This housing closes the tail of a sprue picker's base and carries its valves and electrics. Datum: X from the tail plate's end face towards the swing axis, Y from the machine's centre line, Z from the mounting face.

- Tail plate: Y -36 to 65, Z 18 to 28. A pivot nut on its stud hangs under it to Z 3 and is set anywhere from X 29 to 60, on the centre line. The housing goes on after it, endwise.
- Drive cover: starts at X 101.5, side face at Y -66.5.
- End, outside: valve manifold, M4 at Y -30 and 54, Z 23 and 69; dump valve, M4 at Y 78, Z 30 and 54; service bracket, M4 at Y -45 and 48, Z 120; tubes through a 20 mm grommet at Y 50, Z 87; leads through a 16 mm grommet at Y 112, Z 110.
- Side: DB-25 socket at X 57.5, Z 98; M20 cable gland at X 17.5, Z 29; spare 16 mm hole with a blind grommet at X 42.5, Z 29.
- Inside: 230 V power supply on two M3, X 18 and 73, Y 102; M4 earth stud in the end wall at Y 112, Z 76.
- Bulkhead: a separate part at Y 65 that shuts the electrics behind it off from the pivot and the drive cover; M4 through the end wall at Y 78, Z 30, 54 and 118, the lower two shared with the dump valve.
- A separate lid gives access from above and behind, up to Y 135; two M4 at X 10.5, Y -22 and 56, hold its top.
- Indoors; 300 a year.

The connections sit on three faces, so I fold those from one blank: an end wall, with the near side, the floor and a 20 mm top flange bent from it. Top and back stay open for the lid. DC01 sheet of 1.5 mm, laser cut and bent, needs no tooling of its own at 300 a year, and all the cut-outs come with the blank.

The box is 102 mm long, 201.5 deep and 126.5 high. Its end wall lies against the tail plate, so the lower manifold screws pass through it into the plate's edge and clamp the wall between. The upper two get clinch nuts, since 1.5 mm sheet is too thin for an M4 thread.

The floor runs below the tail plate. A 32 mm wide slot in it, open towards the drive cover, lets the box slide on past the pivot nut and leaves the nut reachable over its whole adjustment. The corners where bends meet are relieved.

The part in CadQuery (millimetres):

```python
"""Control box. An end wall with the near side, the floor and the lid's flange folded from it.

X counts from the swing axis here, so the tail plate's end face is at X -381.5; Y and Z are as in the brief.
"""

import cadquery as cq

SIDES = (-1, 1)
CLEAR = {3: 3.4, 4: 4.5, 5: 5.5, 6: 6.6, 8: 9}
SHEET = 1.5
PLATE_W = 130
BOX_X, BOX_Z, BOX_BACK = (-383, -281), (8, 134.5), 135
BOX_Y = PLATE_W / 2 + SHEET
LID_TOP_SCREWS = [(-371, -22), (-371, 56)]
DSUB_AT = (-324, 98)
DSUB_SCREWS = 47
INLET_AT, SPARE_AT = (-364, 29), (-339, 29)
LEAD_HOLE, TUBE_HOLE, LEAD_GROMMET, TUBE_GROMMET = (112, 110), (50, 87), (16, 11), (20, 16)  # in the end wall
ROOF_SCREWS = [(-45, 120), (48, 120)]
MANIFOLD_AT = (12, 46)
MANIFOLD_SCREWS = [(MANIFOLD_AT[0] + 42 * s, MANIFOLD_AT[1] + 23 * t) for t in SIDES for s in SIDES]
BULKHEAD_SCREW_Y, BULKHEAD_SCREW_Z = 78, (30, 54, 118)  # the lower two also hold the dump valve
SUPPLY_AT = (-336, 102)
SUPPLY_SCREWS = (-27.5, 27.5)
BOX_EARTH_AT = (112, 76)
PIVOT = (-322, 0)
PIVOT_SLOT = 30

(end, mouth), (low, high) = BOX_X, BOX_Z
relief = 3 * SHEET
bend = 2 * SHEET  # outside radius; the inside radius is SHEET

# End wall and near side
box = (
    cq.Workplane("XY", origin=(0, 0, low + relief))
    .moveTo(end, BOX_BACK)
    .lineTo(end, bend - BOX_Y)
    .tangentArcPoint((bend, -bend))
    .lineTo(mouth, -BOX_Y)
    .lineTo(mouth, SHEET - BOX_Y)
    .lineTo(end + bend, SHEET - BOX_Y)
    .tangentArcPoint((-SHEET, SHEET))
    .lineTo(end + SHEET, BOX_BACK)
    .close()
    .extrude(high - low - 2 * relief)
)

# Lid's flange, end wall and floor
channel = (
    cq.Workplane("XZ", origin=(0, BOX_BACK, 0))
    .moveTo(end + 20, high)
    .lineTo(end + bend, high)
    .tangentArcPoint((-bend, -bend))
    .lineTo(end, low + bend)
    .tangentArcPoint((bend, -bend))
    .lineTo(mouth, low)
    .lineTo(mouth, low + SHEET)
    .lineTo(end + bend, low + SHEET)
    .tangentArcPoint((-SHEET, SHEET))
    .lineTo(end + SHEET, high - bend)
    .tangentArcPoint((SHEET, SHEET))
    .lineTo(end + 20, high - SHEET)
    .close()
    .extrude(BOX_BACK + BOX_Y - relief)
)
flange_back = cq.Workplane("XY", origin=(end, BOX_BACK - SHEET, high - relief)).box(
    mouth - end, SHEET, relief, centered=False
)
near_side = cq.Workplane("XY", origin=(end + relief, -BOX_Y, low)).box(
    mouth - end - relief, SHEET, high - low, centered=False
)
box = box.union(channel).cut(flange_back).union(near_side)

# Floor
notch_x = PIVOT[0] - PIVOT_SLOT - 16
pivot_notch = cq.Sketch().push([(notch_x / 2, PIVOT[1])]).rect(-notch_x, 32).reset().vertices().fillet(10)
box = (
    box.copyWorkplane(cq.Workplane("XY", origin=(0, 0, low)))
    .placeSketch(pivot_notch)  # for the pivot's nut
    .cutBlind(SHEET)
    .pushPoints([(SUPPLY_AT[0] + x, SUPPLY_AT[1]) for x in SUPPLY_SCREWS])
    .circle(CLEAR[3] / 2)
    .cutBlind(SHEET)
)

# Near side
dsub = cq.Sketch().push([DSUB_AT]).rect(41, 11).reset().vertices().fillet(2)
box = (
    box.copyWorkplane(cq.Workplane("XZ", origin=(0, SHEET - BOX_Y, 0)))
    .placeSketch(dsub)
    .cutBlind(SHEET)
    .pushPoints([(DSUB_AT[0] + s * DSUB_SCREWS / 2, DSUB_AT[1]) for s in SIDES])
    .circle(3.2 / 2)
    .cutBlind(SHEET)
    .pushPoints([INLET_AT])
    .circle(20.4 / 2)
    .cutBlind(SHEET)
    .pushPoints([SPARE_AT])
    .circle(16 / 2)
    .cutBlind(SHEET)
)

# End wall, with clinch nuts for the service bracket and the manifold
box = (
    box.copyWorkplane(cq.Workplane("YZ", origin=(end, 0, 0)))
    .pushPoints([BOX_EARTH_AT])
    .circle(4 / 2)
    .cutBlind(SHEET)
    .pushPoints([TUBE_HOLE])
    .circle(TUBE_GROMMET[0] / 2)
    .cutBlind(SHEET)
    .pushPoints([LEAD_HOLE])
    .circle(LEAD_GROMMET[0] / 2)
    .cutBlind(SHEET)
    .pushPoints(MANIFOLD_SCREWS[:2] + [(BULKHEAD_SCREW_Y, z) for z in BULKHEAD_SCREW_Z])
    .circle(CLEAR[4] / 2)
    .cutBlind(SHEET)
    .pushPoints(ROOF_SCREWS + MANIFOLD_SCREWS[2:])
    .circle(5.4 / 2)
    .cutBlind(SHEET)
)

# Clinch nuts for the lid
box = (
    box.copyWorkplane(cq.Workplane("XY", origin=(0, 0, high - SHEET)))
    .pushPoints(LID_TOP_SCREWS)
    .circle(5.4 / 2)
    .cutBlind(SHEET)
)

result = box
```
